A traction battery of about 75 kg sits in an open-topped aluminium box, 336 x 960 mm outside with 3 mm walls, on the side of an outdoor vehicle. Its lid must squeeze a 6 mm foam seal on the rim down to 4 mm. From the middle of the opening, the box has M5 threads, closed at the back, in both long walls, at 140 and 420 mm either way and 15 mm below the rim. Through the lid pass two power sockets with 32 mm threads, 78 mm inboard and 150 mm either way along the box, and one 20 mm connector on the centreline, 190 mm to the left as seen from outboard. Two handles on the lid, near its outboard edge, serve to draw the pack out sideways with about 300 N. Beyond the box's outboard wall 6 mm are free. Spray reaches it; 40 a year.

Foam pushes back along the whole rim, and a flat sheet would bow between its fixings. I therefore fold a skirt on all four sides. It stiffens the edge and laps 26 mm over the box, which sheds spray before it reaches the seal. The lid is 2 mm 5052-H32, laser-cut and bent, 341 x 965 mm outside and 32 mm deep. That leaves 0.5 mm of play to each wall and stays 2.5 mm outside the box.

Eight 5.5 mm holes in the long skirts meet the threads, so the screws lie outside the seal and the top needs openings only for the plugs: two of 32.5 mm and one of 20.5 mm. Folding alone would leave a 5 mm square hole at each corner of the top, which reaches 2.5 mm in over the box's 3 mm rim. Nothing would press the foam down there, and spray could get past it into the battery. All four holes are therefore welded shut, and dressed flat inside before the seal goes in. The slit that stays between the skirts lies outside the seal. The alloy bends well, resists salt and takes the welded handles.

The model, in CadQuery:

```python
"""Battery lid."""

import cadquery as cq

BATTERY_BOX = (336, 960, 200)
LID_T = 2
LID_SKIRT = 26
SEAL_GAP = 4
LID_PLAY = 0.5
BATTERY_LID_SCREW_Y = (-420, -140, 140, 420)
PACK_SOCKET = (-78, 150)
PACK_CONNECTOR = (0, -190)
PACK_SOCKET_D = 32
CONNECTOR_HOLE = 20.5


def folded_box(size, t):
    """An open box on z = 0, with bends of inside radius t. Its corners are welded shut up to 2.5 t, with a slit between the walls above."""
    w, l, h = size
    bend, gap = 2 * t + 0.5 * t, 0.3
    slit = t + gap
    inside = (
        cq.Workplane("XY", origin=(0, 0, t))
        .box(w - 2 * t, l - 2 * t, h - t, centered=(True, True, False))
        .faces("<Z").edges().fillet(t)
    )
    slits = (
        cq.Workplane("XY", origin=(0, 0, bend))
        .rarray(w - slit, l - slit, 2, 2)
        .rect(slit, slit)
        .extrude(h - bend)
    )
    return (
        cq.Workplane("XY")
        .box(w, l, h, centered=(True, True, False))
        .faces("<Z").edges().fillet(2 * t)
        .cut(inside)
        .cut(slits)
    )


def lid_top(size):
    return size[2] + SEAL_GAP + LID_T


def lid(size):
    """Drawn upside down with x outboard, so that places along y change sign. Its skirt stiffens it against the seal, and is screwed to the walls; the corners of its top are welded shut, so that they press the seal too."""
    (w, l, h), top, grow = size, lid_top(size), 2 * (LID_T + LID_PLAY)
    screw_z = h - LID_SKIRT / 2 - 2
    screws = (
        cq.Workplane("YZ")
        .pushPoints([(y, top - screw_z) for y in BATTERY_LID_SCREW_Y])
        .circle(5.5 / 2)
        .extrude(w / 2 + grow, both=True)
    )
    return folded_box((w + grow, l + grow, top - h + LID_SKIRT), LID_T).cut(screws)


def pack_poles():
    return [(PACK_SOCKET[0], y) for y in (-PACK_SOCKET[1], PACK_SOCKET[1])]


result = lid(BATTERY_BOX)
for d, places in ((PACK_SOCKET_D + 0.5, pack_poles()), (CONNECTOR_HOLE, [PACK_CONNECTOR])):
    result = result.cut(
        cq.Workplane("XY").pushPoints([(x, -y) for x, y in places]).circle(d / 2).extrude(LID_T)
    )
```
